Design the end stop for the swivel of an AGV drive unit. It hangs under a fixed steel ring, and a lug on the turning part runs into its end.

- Ring: flat underside, 9 mm thick, with two M6 threads 26 mm apart and a 6 mm dowel midway that stands 8 mm out. The dowel is 130 mm from the swivel axis, measured along the lug's face at the stop.
- Lug: 30 mm wide, flat-sided, with its top 8 mm below the ring. It must stop with its side 21 mm from the dowel, and it pushes with 2.4 kN.
- An inductive switch travels with the lug, 135 mm from the axis and 15° ahead of the lug's side. It is 8 mm across, has a range of 2 mm, and its face is 15 mm below the ring. It must trip 15° before the lug touches and stay tripped until then.
- 600 a year, for indoor use.

The switch sets most of this block. From trip to stop it travels 15° at 135 mm radius, about 35 mm, so the block is 42 mm long to stay over it. A width of 18 mm keeps the switch's whole face under steel on its curved path. A height of 14 mm leaves a gap of 1 mm, half the switch's range, and gives the lug 6 mm of height to push on.

It is milled from C45 bar. Over the 14 mm of flat end between the rounded corners, 2.4 kN presses with 2,400 / (6 × 14) = 29 MPa. Behind that face the screw's counterbore leaves a wall of only 2.5 mm. Taken as a strip of that thickness, 11 mm long and held at both ends, it bends at 29 × 11² / (2 × 2.5²) = 281 MPa, below the 305 MPa or so at which normalised C45 yields, and the real wall thickens toward its ends. The dowel takes the push in shear, at 85 MPa, so the screws only hold the block up and keep it from tipping. The dowel hole is blind, and the screw heads sit 0.2 mm below the face, so the switch meets metal along the way.

The model, in CadQuery:

```python
"""Stop block, the way up it hangs: its lower face is at z = 0, the ring's underside at z = 14, and the dowel is on the z axis."""

import cadquery as cq

REAMED = 0.02
DOWEL_D, DOWEL_L = 6, 16
CLEARANCE = {3: 3.4, 4: 4.5, 5: 5.5, 6: 6.6, 8: 9}
COUNTERBORE = {4: 7.5, 5: 9.5, 6: 11, 8: 14}
BLOCK_L = 42
BLOCK_W = 18
BLOCK_H = 14
BLOCK_SCREW = 13
BLOCK_SINK = 6.2


def dowel_seat(body, depth, tight, d=DOWEL_D):
    """A reamed hole, 2 deeper than its dowel goes in."""
    return body.hole(d - REAMED if tight else d + REAMED, depth + 2)


block = (
    cq.Workplane("XY")
    .box(BLOCK_L, BLOCK_W, BLOCK_H, centered=(True, True, False))
    .edges("|Z")
    .fillet(2)
    .faces("<Z")
    .workplane(origin=(0, 0, 0))
    .pushPoints([(-BLOCK_SCREW, 0), (BLOCK_SCREW, 0)])
    .cboreHole(CLEARANCE[6], COUNTERBORE[6], BLOCK_SINK)
)
block = dowel_seat(
    block.faces(">Z").workplane(origin=(0, 0, BLOCK_H)), DOWEL_L / 2, tight=False
)  # blind, so that the switch sees metal all along

result = block
```
